Four wheels carry a hand-pushed trolley inside a folded steel track, 1.4 kN on each. Measured sideways from the track's centre, the flat of the running ledge extends from 16.5 to 32 mm and the side wall stands at 36 mm. Each wheel turns on a sealed 6202 bearing (15 x 35 x 11 mm) whose inner face is 16.5 mm from the centre, and has 0.5 mm of end play. Neighbouring axles are 84 mm apart, and the straight side wall rises about 95 mm above the ledge. Some grinding dust gets in. The yearly number is 800.

A large wheel rolls more easily over dust, and 60 mm still leaves 24 mm between neighbours. I turn it from C45, which wears better than mild steel against the track. Tread and bearing seat are cut in one chucking, so they run true to each other.

The width of 17.5 mm covers the ledge's flat and stays 3.5 mm off the side wall; a 1 mm chamfer keeps the outer rim out of the bend at the wall's foot. The outer ring is the one that turns under load, so it gets the tight fit: a seat of 34.98 mm. It rests on a 1.5 mm lip with a 30 mm opening. A groove of 37 x 1.6 mm takes a standard circlip on the other side, and 11.5 mm of rim remains over it.

The model, in CadQuery:

```python
"""Wheel, its axis along z. The lipped face lies on z = 0, 15 mm from the track's centre; z points to the side wall."""

import cadquery as cq

EDGE = 0.5  # chamfer of turned edges
LEAD = 1  # chamfer of both outer rims
WHEEL_D = 60
WHEEL_W = 17.5
WHEEL_LIP = 1.5
WHEEL_LIP_D = 30
BALL_OD = 35
BALL_W = 11
WHEEL_SEAT = BALL_OD - 0.02  # N7
BORE_CLIP_D = 37
BORE_GROOVE_W = 1.6

wheel = (
    cq.Workplane("XY")
    .circle(WHEEL_D / 2)
    .extrude(WHEEL_W)
    .edges("%CIRCLE")
    .chamfer(LEAD)
    .faces(">Z")
    .workplane(origin=(0, 0, WHEEL_W))
    .cboreHole(WHEEL_LIP_D, WHEEL_SEAT, WHEEL_W - WHEEL_LIP)
    .faces(">Z")
    .edges(cq.selectors.RadiusNthSelector(0))
    .chamfer(EDGE)
)

groove = (
    cq.Workplane("XY", origin=(0, 0, WHEEL_LIP + BALL_W))
    .circle(BORE_CLIP_D / 2)
    .extrude(BORE_GROOVE_W)
)

result = wheel.cut(groove)
```
